On the rear deck of a robot stand seats on which its arm parks tools. Each seat needs a support.

The support stands on a 10 mm aluminium deck plate and carries the seat, an aluminium plate 190 mm long, 90 wide and 10 thick. The middle of the seat's underside is 235 mm above the deck plate, and the seat slopes down and away from the arm at 52° to the level. Pins and a magnet sit in through holes on the seat's long centreline, within 28 mm of its middle, so leave the space under them open.

A tool with its adapter weighs about 7 kg. The real load is the arm: if it misjudges, it can push on the seat with 1,200 N, level and along the slope's direction. Rain and mud. The deck plate has a 12.5 mm drain hole under each of the two outer posts; the middle post stands over a closed hatch and has none. We build 120 a year.

A hollow section leaves room under the pins and resists a push from any side, so I take 100 × 70 × 4 mm tube in 6061-T6, which welds to both plates. The part is then two saw cuts and a notch: one cut square for the foot, one at the seat's 52°, and the notch in the foot as a drain. Nothing has to be folded.

The mitred end is 100 / cos 52° = 162 mm long and 70 wide. Under a seat of 190 × 90 that leaves 14 mm at the ends and 10 mm along the sides for the weld. The post's height on its centreline is the 235 mm asked for; the tall side reaches 299 and the low side 171.

The 100 mm side lies along the push. At the foot, 1,200 × 0.235 = 282 N m on about 35,000 mm³ gives 8 MPa, so even metal softened by the weld has plenty in hand.

Rain that creeps in past the seat's pins runs out through the deck plate under the two outer posts, but in a plain tube it would stay in the middle one, which has no hole under it. So each post has a notch 10 mm wide and 10 mm high in the edge of its foot, at the middle of a 100 mm side, where the push stresses it least. The weld stops short of the notch.

CAD program (OpenSCAD, mm):

```openscad
// Rack post.

$fn = 96;

POST = [100, 70, 4];  // long, wide, wall
POST_HIGH = 235;
SEAT_SLOPE = 52;
NOTCH = 10;  // the drain's width and height
eps = 0.01;

module rounded_rect(long, wide, r) {
    offset(r = r) offset(delta = -r) square([long, wide], center = true);
}

module box_tube(long, wide, wall, z0, z1) {
    difference() {
        translate([0, 0, z0])
            linear_extrude(z1 - z0)
                rounded_rect(long, wide, 2 * wall);
        translate([0, 0, z0 - eps])
            linear_extrude(z1 - z0 + 2 * eps)
                rounded_rect(long - 2 * wall, wide - 2 * wall, wall);
    }
}

module rack_post() {
    difference() {
        box_tube(POST[0], POST[1], POST[2], 0, POST_HIGH + POST[0]);

        // lets rain out at the foot, through one long side; not welded here
        translate([-NOTCH / 2, -POST[1] / 2 - eps, -eps])
            cube([NOTCH, POST[1] / 2 + eps, NOTCH + eps]);

        // sloping seat
        translate([0, 0, POST_HIGH])
            rotate([0, SEAT_SLOPE, 0])
                translate([-1.5 * POST[0], -POST[1], 0])
                    cube([3 * POST[0], 2 * POST[1], 2 * POST[0]]);
    }
}

rack_post();
```
